One finger must both close and open a remote gripper: pulling closes it, pushing opens it, and it feels the jaws' force. Design the sliding piece that it moves.

Datum: x = y = 0 on the longer of two 3 mm steel rods that run along z; z = 0 at the drive's axis; fingers reach in from +x. The long rod is free from z 11 to 23.5 and from 26.5 to 63. The short one, at x -16, is free from z 41 to 63. At rest the piece touches the stop at z 63, and it travels 6 mm toward -z. A 5 mm spring on the long rod, standing on z 26.5, pushes it back from z 53 with 6 to 11 N.

It carries a steel rack 4 wide at x -7 to -3, with teeth toward -y, tips at y 9.2, back at y 13.5, upper end z 60 and M2 threads at z 50 and 57. The drive gives up to 50 N. The housing leaves 14.8 across for the finger part, and below z 17.5 room only to x 29.7. 300 a year.

Pull and push mean two blades with the finger between them, so I make them one fork, with about 20 mm for the finger. It is sintered in PA12, which slides on steel and needs no mould.

Jamming decides the guide. The long blade reaches 40 mm from the rod. A slider binds once friction exceeds its guide length divided by twice that lever. The 16 mm available on both rods would give 16 / 80 = 0.2, too little for dry nylon. So the fork runs on the long rod by two lugs, 6 and 10 long and 46 over their ends: 46 / 80 = 0.57. The guide holes are drilled to 3.1 after printing. The short rod runs in a loose slot and only stops the fork from turning.

The spring pushes on the upper lug. The rack lies on a pad and is held by two M2 screws through the slider. A lip above its end pushes it directly, so the screws don't carry the finger's pull.

The model, in build123d:

```python
"""Trigger. Here the long rod stands at x = 98; y and z are the brief's."""

import math
from collections import namedtuple
from dataclasses import dataclass, replace
from functools import cache
from build123d import *

Thread = namedtuple("Thread", "pitch core clear bore head socket")  # ISO metric coarse, ISO 4762 heads
METRIC = {
    1.6: Thread(0.35, 1.25, 1.8, 3.4, 3, 1.5),
    2: Thread(0.4, 1.6, 2.4, 4.2, 3.8, 1.5),
    2.5: Thread(0.45, 2.05, 2.9, 5, 4.5, 2),
    3: Thread(0.5, 2.5, 3.4, 6, 5.5, 2.5),
    4: Thread(0.7, 3.3, 4.5, 8, 7, 3),
    5: Thread(0.8, 4.2, 5.5, 10, 8.5, 4),
    6: Thread(1, 5, 6.6, 11, 10, 5),
}
PIN_SEAT = 4


@dataclass(frozen=True)
class Module:
    """A planetary joint module. Its mounting face is z = 0, and the output looks along +z."""

    size: str  # of its motor and plug plate
    front: str  # of its front ring, output flange, output bearing, lead guide and rear cover
    case: str
    stages: tuple  # ratio and face width of each, from the output
    peak: float  # N m at the output, held to this by the drive's current limit
    d: float
    ring: float  # length of the front ring
    notch: float  # depth of its screw notches
    spigot: float
    head: float  # of the output flange
    bearing: tuple  # at the output: bore, outside, width
    lip: float  # from the face to that bearing
    shoulder: float  # that its inner ring lies between
    z_scale: float  # the back of the output encoder's ring
    pin: float  # the carrier's six drive pins; they slip into the output flange, and are bonded there
    pin_pcd: float
    gear_d: float
    gear: float  # length of the reducer
    stator_d: float
    stator: float  # over the end turns
    teeth: int
    poles: int
    holes: int
    phase: float  # angle of the first mounting hole
    key: float  # angle of the keyway, which also takes the leads
    screw: float  # on the case and the output
    mount_pcd: float
    output_pcd: float
    grip: float  # of the output screws
    ring_screw: float
    ring_pcd: float
    edge: float  # chamfer round the face

    name = property(lambda m: f"{m.ratio}:1" + " base" * (m is BASE))
    ratio = property(lambda m: round(math.prod(ratio for ratio, _ in m.stages)))
    pitch_d = property(lambda m: m.gear_d - 5)  # of the ring gear
    stack = property(lambda m: m.stator - 2 * END_TURNS)
    motor = property(lambda m: AIR_GAP_SHEAR * math.pi / 2 * m.stator_d**2 * m.stack / 1000)  # N m, for any length of time
    rated = property(lambda m: math.floor(min(m.motor * m.ratio * EFFICIENCY[len(m.stages)], m.flanks)))
    lip_bore = property(lambda m: m.head + 3)
    scale = property(lambda m: "small" if m.head == WRIST.head else "large")  # its encoder ring
    rotor_d = property(lambda m: m.stator_d + 2 * (AIR_GAP + MAGNET_WALL + YOKE_WALL))
    motor_bore = property(lambda m: m.rotor_d + 1)
    cover_pcd = property(lambda m: (m.motor_bore + m.d) / 2)
    key_to = property(lambda m: m.d / 2 - 1.7)
    z_gear = property(lambda m: -m.lip - m.bearing[2])
    z_hub = property(lambda m: m.z_gear + (-SHIM if m is BASE else HUB_SHIM[2]))  # the output flange's back
    z_carrier = property(lambda m: min(m.z_hub, m.z_gear))
    z_screw = property(lambda m: m.z_gear + PIN_SEAT + CENTRE_GRIP)
    z_seat = property(lambda m: m.z_gear - m.gear - SEAT_DISC)
    z_rotor = property(lambda m: m.z_seat - SEAT_STEP - m.stator)
    z_seam = property(lambda m: m.z_rotor - 3.5)
    length = property(lambda m: COVER_LENGTH - m.z_seam)

    @property
    def flanks(self):
        """N m that the sun of the output stage endures, against three planets."""
        ratio, face = self.stages[0]
        sun = self.pitch_d / (ratio - 1)
        planet = (self.pitch_d - sun) / 2
        force = (FLANK_PRESSURE / ZONE_FACTOR) ** 2 * face * sun * planet / (planet + sun)
        return 3 * force * (sun + planet) / 1000


AIR_GAP_SHEAR, END_TURNS = 0.0138, 1.5  # N/mm2; the coils' height beyond the iron
EFFICIENCY = {1: 0.94, 2: 0.72}  # by the number of stages
FLANK_PRESSURE, ZONE_FACTOR = 1500, 474  # ISO 6336, case-hardened steel at 20 degrees
SHIM = 0.2  # DIN 988, picked from 0.1 to 0.5 so that the ring gear backs the pressed output bearing
CENTRE_GRIP = 6.2
HUB_SHIM = (10, 16, 0.3)  # DIN 988, picked so that the carrier's rim nips the bearing's inner ring by 0.02
OUTPUT_PROUD = 2
SEAT_DISC = 2
SEAT_STEP = 1.5
AIR_GAP, MAGNET_WALL, YOKE_WALL = 0.3, 1.5, 1
COVER_LENGTH = 11
WRIST = Module("small", "small", "short", stages=((10, 4),), peak=7, d=57, ring=7, notch=3, spigot=41, head=34, bearing=(30, 41, 5), lip=6, shoulder=32, z_scale=-4,
               pin=3, pin_pcd=20, gear_d=45, gear=7, stator_d=43, stator=11, teeth=24, poles=28, holes=6, phase=90, key=195, screw=3, mount_pcd=50, output_pcd=27, grip=7,
               ring_screw=2.5, ring_pcd=51, edge=0.3)
STRONG = replace(WRIST, case="long", stages=((5, 6.5), (8, 2)), peak=27, gear=14)
BASE = replace(STRONG, front="base", case="base", stages=((5, 5.5), (8, 2)), d=64, ring=18, notch=4, spigot=44, head=38, bearing=(30, 55, 10), shoulder=37,
               pin=5, pin_pcd=21, mount_pcd=51.5, output_pcd=32, ring_pcd=59.5)
FLANGE_X = (32.5, 41)
J7_FACE = FLANGE_X[1] + WRIST.length
LEDGE_X = (128, 131)
BLADE_HALF, SLIDER_HALF, TRIGGER_TRAVEL = 7, 6.8, 6  # half widths of the blades and of the slider, and the travel
ROD_D, ROD_TOP, ROD_SEAT, RODS = 3, 67, 4, ((82, 30), (98, 60))  # guide rods: x and length
SLIDER_Z = (ROD_TOP - RODS[0][1] + ROD_SEAT + TRIGGER_TRAVEL, ROD_TOP - ROD_SEAT)
GUIDE_Z, GUIDE_HOLE = (ROD_TOP - RODS[1][1] + ROD_SEAT + TRIGGER_TRAVEL, SLIDER_Z[1]), 3.1
GUIDE_LUGS, SPRING_SEAT = (6, 10), 3
GEAR_MODULE = 0.8
PINION_TEETH = 25
GEAR_WIDTH = 4
STUB_STEP = 1
PITCH_R = GEAR_MODULE * PINION_TEETH / 2
GEAR_X = J7_FACE + OUTPUT_PROUD + STUB_STEP  # the step keeps the rack off the drive's turning flange
RACK_Z = (-4, 60)
RACK_BACK = 13.5
RACK_SCREWS = (50, 57)
SPRING_Z = (GUIDE_Z[0] + GUIDE_LUGS[0] + 0.5 + SPRING_SEAT, GUIDE_Z[1] - GUIDE_LUGS[1])


def left(y):
    """The plane y to the left of the middle, looking left; it is drawn in x and z."""
    return Plane.XZ.offset(y)


Round = namedtuple("Round", "x y r")
DOWN = (Align.CENTER, Align.CENTER, Align.MAX)


def outline(*nodes):
    """A face through corners (x, y) or (x, y, radius), drawn anticlockwise round any Round among them."""
    radii = [n.r if isinstance(n, Round) else 0 for n in nodes]
    centres = [Vector(n[0], n[1]) for n in nodes]
    lines = []
    for k, (a, ra) in enumerate(zip(centres, radii)):
        b, rb = centres[(k + 1) % len(nodes)], radii[(k + 1) % len(nodes)]
        out = (b - a).normalized().rotate(Axis.Z, -math.degrees(math.acos((ra - rb) / (b - a).length)))
        lines.append(Edge.make_line(a + out * ra, b + out * rb))
    arcs = [Edge.make_tangent_arc(lines[k - 1] @ 1, lines[k - 1] % 1, lines[k] @ 0) for k, r in enumerate(radii) if r]
    face = Face(Wire(lines + arcs))
    for node, centre, r in zip(nodes, centres, radii):
        if len(node) == 3 and not r:
            face = face.fillet_2d(node[2], [face.vertices().sort_by_distance(centre)[0]])
    return face


def prism(plane, face, depth, mode=Mode.ADD):
    """Extrudes a face that is drawn on the plane, along the plane's normal."""
    return extrude(plane * face, amount=abs(depth), dir=plane.z_dir * math.copysign(1, depth), mode=mode)


def drill(plane, points, d, depth):
    with Locations(plane), Locations(*points):
        Cylinder(d / 2, depth, align=DOWN, mode=Mode.SUBTRACT)


RACK_HOLES = [(GEAR_X + GEAR_WIDTH / 2, z) for z in RACK_SCREWS]


@cache
def make_trigger():
    """One fork: the finger pulls the short blade to close the remote jaws, and pushes the long one to open them."""
    low, high = SLIDER_Z
    blades = outline(
        (101, GUIDE_Z[0]), (112, GUIDE_Z[0]), (LEDGE_X[0] - 1, 19), (LEDGE_X[0] - 1, 25.5, 1), (112, 25.5, 15), (105.5, 33, 4), (108, 46.5, 4), (126, 45, 30), (138, 48.3, 0.8),
        (137.3, 51, 0.8), (116, 49, 24), (105, 59), (101, 59))
    back, lug, foot, tips = RODS[0][0] - 4, RODS[1][0] - 2.8, SPRING_Z[1], PITCH_R - GEAR_MODULE
    slider = outline((back, low), (lug, low), (lug, foot), (102, foot), (102, 58), (101, 58), (101, high), (back, high))
    span = lambda x0, x1, z0, z1: outline((x0, z0), (x1, z0), (x1, z1), (x0, z1))
    with BuildPart() as trigger:
        prism(left(BLADE_HALF), blades, -2 * BLADE_HALF)
        chamfer([e for f in trigger.faces().filter_by(Axis.Y) for e in f.edges()], 0.5)
        prism(left(SLIDER_HALF), slider, -2 * SLIDER_HALF)
        prism(left(SLIDER_HALF - 1), span(lug, 102, GUIDE_Z[0], GUIDE_Z[0] + GUIDE_LUGS[0]), 2 - 2 * SLIDER_HALF)
        prism(Plane.XZ, span(GEAR_X - 1, GEAR_X + GEAR_WIDTH, low, high), -tips)  # the rack's pad, and the lip that pushes it
        prism(Plane.XZ, span(GEAR_X, GEAR_X + GEAR_WIDTH, RACK_Z[1], high), 0.5 - RACK_BACK)
        drill(Plane.XY.offset(high), [(RODS[1][0], 0)], GUIDE_HOLE, GUIDE_Z[1] - GUIDE_Z[0])
        with BuildSketch(Plane.XY.offset(low)), Locations((RODS[0][0], 0)):
            SlotOverall(ROD_D + 1.3, ROD_D + 0.5)
        extrude(amount=high - low, mode=Mode.SUBTRACT)
        drill(left(SLIDER_HALF), RACK_HOLES, METRIC[2].clear, SLIDER_HALF + tips)
    return trigger.part


result = make_trigger()
```
